A ground contact that joins the lowest pad row of a plug-in card to a circuit board. 800,000 a year. Sizes in mm: x from the product's mouth, z from its underside, y from the contact's own plane.

1. The card's middle is at z 6.3. It is 0.9 to 1.1 thick, and its edge reaches x 44.3. The pad is on its lower face, centred at y -0.2.
2. Press the pad with 0.3 to 0.9 N. Play in the card's slot puts the pad's face 0.31 to 0.59 below z 6.3.
3. The channel at y -0.2 is 0.32 wide at its narrowest and reaches z 4.9. The slot's wall at the mouth end begins 0.64 below the card's middle; the card must not catch the contact's tip.
4. A plastic carrier grips the contact behind x 49.95.
5. Board top at z -0.25, 1.57 thick; plated hole 0.46 ±0.05 at x 51.95, y 0. No solder.
6. 100 card insertions.

One piece has to be a spring at one end and a press fit at the other. Phosphor bronze strip, 0.2 thick, does both. It is stamped at high speed on a reel, with gold on the beam for wear and tin on the tail.

The beam bends in the plane of the strip. It touches at x 41.5, 8.45 from the carrier, and stands 0.13 below the card's middle when free. It therefore moves 0.18 to 0.46, which gives about 0.34 to 0.88 N. Its height tapers from 0.72 at the carrier to 0.36, which spreads the stress: at the root 0.88 x 8.45 / (0.2 x 0.72² / 6) = 430 MPa, and about 440 a little ahead of it, of about 450. That margin is thin and needs a test. A 6 mm beam would double that.

The tip turns away behind the slot's wall. A shallow jog shifts the beam 0.2 to its pad.

The run, 0.8 wide, turns down to a foot 2.15 wide. The tail's eye is 0.56 x 1.3 with an oval slot of 0.22 x 1.0, so it closes in the hole and keeps pressing.

The part in FreeCAD (millimetres):

```python
"""Contact G1."""

import math

import FreeCAD as App
import Part
from FreeCAD import Vector

T = 0.25
PORT_H = 8.95
DIVIDER_H = 6.4
LENGTH = 62.5
MID = T + PORT_H + DIVIDER_H / 2
HEIGHT = 2 * MID
PLAY = 0.1
SNUG = 0.05
STANDOFF = 0.25
ROW_SHIFT = 0.2  # seen from the mouth, a card's upper pads lie to the left (+y) and its lower pads to the right, either way up
PITCH = 0.8
CARD_Z = MID - (DIVIDER_H / 2 + 2.9)
SLOT_H = 1.28
WAFER_X = 49.95
CONTACT_T, BEAM_Z, BEAM_H, BEAM_TIP_H = 0.2, 1.0, 0.75, 0.36
TOUCH_X, TOUCH_GAP, JOG_X, JOG_R = 41.5, 0.26, (47.6, 48.6), 0.8
RUN_W, RUN_R = 0.8, 1.1
TAIL_X = 51.95
FOOT_W, FOOT_Z = 2.15, (SNUG - STANDOFF, 0.4)
TAIL = dict(eye=(0.56, 1.3), slot=(0.22, 1.0), eye_z=-0.95, stem=(0.34, 0.24), tip_z=-1.8)


def prism(wire, reach):
    """Closed profile extruded by reach to either side of its plane."""
    face = Part.Face(wire)
    face.translate(reach * -1)
    return face.extrude(reach * 2)


def plate(points):
    """Polygon of (x, z) points, extruded across the wafer."""
    corners = [Vector(x, 0, z) for x, z in points]
    return prism(Part.makePolygon(corners + corners[:1]), Vector(0, PITCH, 0))


def round_edges(solid, radius, middles):
    """Fillet the edges that have their middles at the given points."""
    edges = [e for e in solid.Edges if any((e.CenterOfMass - m).Length < 1e-5 for m in middles)]
    return solid.makeFillet(radius, edges)


def bent_strip():
    """Sheet bent along the jog, from the card's pad to the middle plane of the wafer."""
    half = CONTACT_T / 2
    angle = math.atan2(ROW_SHIFT, JOG_X[1] - JOG_X[0])
    miter = half * math.tan(angle / 2)
    left = [Vector(JOG_X[0] - miter, -ROW_SHIFT + half, 0), Vector(JOG_X[1] - miter, half, 0)]
    right = [Vector(JOG_X[0] + miter, -ROW_SHIFT - half, 0), Vector(JOG_X[1] + miter, -half, 0)]
    start = Vector(TOUCH_X - 2, -ROW_SHIFT + half, 0)
    outline = Part.makePolygon([
        start,
        left[0],
        left[1],
        Vector(LENGTH, half, 0),
        Vector(LENGTH, -half, 0),
        right[1],
        right[0],
        Vector(TOUCH_X - 2, -ROW_SHIFT - half, 0),
        start,
    ])
    strip = prism(outline, Vector(0, 0, HEIGHT))
    strip = round_edges(strip, JOG_R, [left[0], right[1]])
    return round_edges(strip, JOG_R + CONTACT_T, [left[1], right[0]])


def ellipse_plate(size, z):
    """Upright ellipse on the tail's axis, extruded across the wafer."""
    width, height = size
    ellipse = Part.Ellipse(Vector(TAIL_X, 0, z + height / 2), Vector(TAIL_X + width / 2, 0, z), Vector(TAIL_X, 0, z))
    return prism(Part.Wire([ellipse.toShape()]), Vector(0, PITCH, 0))


def needle(shoulder_w, shoulder_z, eye, slot, eye_z, stem, tip_z):
    """An eye-of-needle pin under its shoulder."""
    (low, high), (neck, tip) = shoulder_z, stem
    pin = plate([
        (TAIL_X - neck / 2, low),
        (TAIL_X - tip / 2, tip_z),
        (TAIL_X + tip / 2, tip_z),
        (TAIL_X + neck / 2, low),
    ])
    pin = round_edges(pin, tip / 3, [Vector(TAIL_X - tip / 2, 0, tip_z), Vector(TAIL_X + tip / 2, 0, tip_z)])
    shoulder = Part.makeBox(shoulder_w, 2 * PITCH, high - low, Vector(TAIL_X - shoulder_w / 2, -PITCH, low))
    eye_body = ellipse_plate(eye, eye_z)
    eye_slot = ellipse_plate(slot, eye_z)
    return pin.fuse(shoulder).fuse(eye_body).cut(eye_slot)


def run():
    """The contact's quarter turn through its wafer, down to the shoulder of its tail."""
    z, half = CARD_Z - BEAM_Z, RUN_W / 2
    bend = plate([
        (WAFER_X, z + half),
        (TAIL_X + half, z + half),
        (TAIL_X + half, FOOT_Z[1]),
        (TAIL_X - half, FOOT_Z[1]),
        (TAIL_X - half, z - half),
        (WAFER_X, z - half),
    ])
    bend = round_edges(bend, RUN_R + half, [Vector(TAIL_X + half, 0, z + half)])
    return round_edges(bend, RUN_R - half, [Vector(TAIL_X - half, 0, z - half)])


def make_contact():
    """Beam, run and tail, on the middle plane of their wafer."""
    touch, knee, tip, anchor = TOUCH_GAP / 2 - 0.04, SLOT_H / 2 - PLAY, SLOT_H / 2, WAFER_X + 0.6  # the tip lies behind the slot's wall
    beam = [(anchor, BEAM_Z - BEAM_H / 2), (TOUCH_X + 1, knee), (TOUCH_X, touch), (TOUCH_X - 1.2, tip), (TOUCH_X - 1.1, tip + 0.2),
            (TOUCH_X, touch + BEAM_TIP_H + 0.05), (TOUCH_X + 0.95, knee + BEAM_TIP_H), (anchor, BEAM_Z + BEAM_H / 2)]
    contact = plate([(x, CARD_Z - z) for x, z in beam])
    contact = round_edges(contact, 0.4, [Vector(TOUCH_X, 0, CARD_Z - touch)])
    contact = round_edges(contact, 0.08, [Vector(x, 0, CARD_Z - z) for x, z in beam[3:5]])
    contact = contact.fuse(run()).fuse(needle(FOOT_W, FOOT_Z, **TAIL)).removeSplitter()
    return contact.common(bent_strip()).removeSplitter()  # jogged onto the card's pad


result = make_contact()
Part.show(result)
```
